Design the base of a small greased gear unit that turns the ball pickup of a table tennis robot. From the main axis on the plate's front face, x to the right and y up, a main gear with an 8.65 bore turns at (0, 0) and two transfer gears with 4.25 bores at (-29.1, 16.8) and (-41.7, 38.6). All acetal, they rest 1 mm in front of the plate. The main gear's hub carries the pickup wheel, whose face is at z = 34. Fingers there push balls at 40 mm radius with up to 24 N, while the gear's teeth add 33 N at z = 9. A cover 14.5 deep closes the unit; on the transfer gears' axes it has 3.9 holes, from z = 11.7 to 14.5, that can hold the ends of their shafts. Plate and cover are held by 2.9 tapping screws, three into the cover at (-33.6, -23.5), (37.2, -17.3) and (-20.1, 52.3), and three into a panel in front at (-39.6, -39.6), (39.6, -39.6) and (-33.0, 77.8). At y = -52 the store's wall stands 6.7 behind the plate's front face and can steady the unit. 5,000 a year.

Nylon runs well against acetal gears, so plate and shafts can be one PA6 moulding, with no steel pins to buy and press in.

The main shaft is 8.4 at its root and reaches just past the pickup wheel's face, where a cored hole takes a retaining screw. At a jam its root sees about 24 x 36 + 33 x 9 = 1,160 N mm. Cored to 4.6, the section has 53 mm³, which gives 22 MPa. The core keeps the shaft's wall near 2 mm up to z = 24, so it cools evenly there; round the screw's hole the wall is 2.8 mm and cools a little later.

The transfer gears turn on posts that taper from 4 mm at the root to 3.7 at the end, so their ends sit in the cover's 3.9 holes. They need that support: standing free, the post beside the main gear would see 33 x 9 = 297 N mm at a jam, or 47 MPa at its root. Low rings round all three shafts take the gears' thrust. The plate is 2.5 thick and follows the gear train's outline. A rib 30 long on its back ends 6.65 behind the front face, just short of the store's wall, so the unit can't be pushed backward.

CAD program (CadQuery, mm):

```python
"""Mounting plate."""

import math
import cadquery as cq

WALL = 2.5
DRAFT = 1
RIB_DRAFT = 0.6
PILOT = {2.9: 2.3, 3.5: 2.8, 4.2: 3.3}  # cored holes for tapping screws
CLEAR = {2: 2.2, 2.5: 2.8, 2.9: 3.2, 3: 3.2, 4: 4.3, 4.2: 4.5}
CHANNEL = 21.5  # half the clear width
BACK_Y = 36
MESHES = [(0.8, 72, 150), (0.7, 60, 120), (0.5, 60, 115)]  # from the main gear to the motor: module, the wheel's teeth, direction of its pinion
PINION_TEETH = 12
GEAR_FOOT = 1
GEAR_POST_D = 4
CAP_Z = BACK_Y - CHANNEL  # the cap's face is the pickup's rear wall
CAP_R = (50, 20)  # round the main gear and round the motor
PLATE_MARGIN = 10
CAP_SCREWS = [(41, 215), (41, 335), (56, 111)]  # radius, angle
PLATE_SCREWS = [(56, 225), (56, 315), (84.5, 113)]
HEEL = (30, -52, 6.65)  # a rib that bears on the bucket's rear wall: length, place, reach
MAIN_SHAFT_D = 8.4
MAIN_HUB_D = 14
PICKUP_FACE = 34


def tan(angle):
    return math.tan(math.radians(angle))


def polar(radius, angle, centre=(0, 0)):
    return centre[0] + radius * math.cos(math.radians(angle)), centre[1] + radius * math.sin(math.radians(angle))


def posts(places, diameter, start, end, angle=RIB_DRAFT):
    return (
        cq.Workplane("XY", origin=(0, 0, start))
        .pushPoints(places)
        .circle(diameter / 2)
        .extrude(end - start, taper=angle)
    )


def pins(places, diameter, start, end):
    return posts(places, diameter, start, end, 0)


def cored(places, diameter, mouth, end):
    """Holes that open toward their mouth and have this diameter halfway down."""
    return posts(places, diameter + abs(end - mouth) * tan(RIB_DRAFT), mouth, end)


def teardrop(first, first_r, second, second_r):
    """Two circles and the tangents between them."""
    way = math.degrees(math.atan2(second[1] - first[1], second[0] - first[0]))
    spread = math.degrees(math.acos((first_r - second_r) / math.dist(first, second)))
    near = [polar(first_r, way + a, first) for a in (spread, 180, -spread)]
    far = [polar(second_r, way + a, second) for a in (-spread, 0, spread)]
    return (
        cq.Workplane("XY")
        .moveTo(*near[0])
        .threePointArc(near[1], near[2])
        .lineTo(*far[0])
        .threePointArc(far[1], far[2])
        .close()
    )


def feed_axes():
    """Main gear, second and first transfer gear, motor."""
    places = [(0, 0)]
    for module, teeth, way in MESHES:
        places.append(polar(module * (teeth + PINION_TEETH) / 2, way, places[-1]))
    return places


def gearbox_outline(grown):
    return teardrop((0, 0), CAP_R[0] + grown, feed_axes()[-1], CAP_R[1] + grown)


gear_posts = feed_axes()[1:3]
heel = (
    cq.Workplane("XY", origin=(0, HEEL[1], -WALL))
    .rect(HEEL[0], 2)
    .extrude(WALL - HEEL[2], taper=DRAFT)
)
plate = (
    gearbox_outline(PLATE_MARGIN)
    .extrude(-WALL, taper=DRAFT)
    .union(heel)
    .union(posts([(0, 0)], MAIN_SHAFT_D, 0, PICKUP_FACE + 0.3))
    .union(posts([(0, 0)], MAIN_HUB_D - 2, 0, GEAR_FOOT - 0.1))  # thrust faces
    .union(posts(gear_posts, GEAR_POST_D + 2.5, 0, GEAR_FOOT - 0.1))
    .union(posts(gear_posts, GEAR_POST_D, 0, CAP_Z - 0.3))
    .cut(posts([(0, 0)], 4.6, -WALL, PICKUP_FACE - 10))
    .cut(cored([(0, 0)], PILOT[2.9], PICKUP_FACE + 1, PICKUP_FACE - 10))
    .cut(pins([polar(*p) for p in CAP_SCREWS + PLATE_SCREWS], CLEAR[2.9], 0, -WALL))
)

result = plate
```
